- The fixed abutment for the screw that tightens a robot's rubber track.
- Datum: the idler's axis in its normal position. The screw's line runs straight back from it, midway between two frame plates.
- Frame plates: inner faces 36 apart, each with two 6.6 holes, 102 behind the datum and 15 above and below the screw's line.
- Screw: M10 x 100, its tip on the idler's hub at 27 behind the datum. It advances when turned by its head at the rear and is locked by a thin nut there.
- Travel: 5 forward, 20 back.
- Thrust: up to 1,450 N, two belt runs at full pull.
- Mud and water; set a few times a year.
- Make 80 a year.

The part is a nut that can't turn, held between two plates. A plain block does it: 36 mm across to fill the gap, 46 mm high and 20 mm along the screw. It is milled from 6061-T6 bar with every face square, so that it also spaces the plates.

The M10 thread runs the full 20 mm, two diameters, because aluminium threads that are turned under load wear sooner than steel ones. The rear face is the seat for the locknut.

Each end has two M6 threads, 13 mm deep and 30 mm apart. Four screws share 1,450 N, about 360 N each. Between the M10 and each M6 hole 7 mm of metal remain, and 5 mm outside. With their drill points, the holes from both ends stop about 3 mm short of each other. The block is symmetrical, so it fits either side of the robot.

The part in build123d (millimetres):

```python
"""Tension bridge. The origin is the block's centre, 102 behind the idler's axis; z runs back along the screw, x is vertical and y crosses the gap between the plates."""

import math
from build123d import *

PITCH = {2.5: 0.45, 3: 0.5, 4: 0.7, 5: 0.8, 6: 1, 8: 1.25, 10: 1.5, 12: 1.5}  # coarse threads, except the fine M12 x 1.5
CORE = {2.5: 2.05, 3: 2.5, 4: 3.3, 5: 4.2, 6: 5, 8: 6.8, 10: 8.5, 12: 10.5}  # tap drills
POINT = 140  # drills' point angle
FRAME_GAP = 36
BRIDGE = (20, 46)
BRIDGE_HOLES = 30
PIN_THREAD = 13
UP, DOWN = (Align.CENTER, Align.CENTER, Align.MIN), (Align.CENTER, Align.CENTER, Align.MAX)
CUT = Mode.SUBTRACT
SIDES = {-1: "left", 1: "right"}


def barrel(d, z0, z1, mode=Mode.ADD):
    with Locations((0, 0, min(z0, z1))):
        Cylinder(d / 2, abs(z1 - z0), align=UP, mode=mode)


def drilled(d, depth):
    """A blind hole down from each location, with the drill's point."""
    barrel(d, 0, -depth, CUT)
    with Locations((0, 0, -depth)):
        Cone(0, d / 2, d / 2 / math.tan(math.radians(POINT / 2)), align=DOWN, mode=CUT)


def tap_drill_depth(d, depth):
    return depth + 2.5 * PITCH[d]


def tapped(d, depth):
    barrel(d, 0, -depth, CUT)
    drilled(CORE[d], tap_drill_depth(d, depth))


with BuildPart() as bridge:
    Box(BRIDGE[1], FRAME_GAP, BRIDGE[0])
    Cylinder(10 / 2, BRIDGE[0], mode=CUT)
    with Locations(*[Rot(90 * s, 0, 0) * Pos(v * BRIDGE_HOLES / 2, 0, FRAME_GAP / 2) for s in SIDES for v in (-1, 1)]):
        tapped(6, PIN_THREAD)

result = bridge.part
```
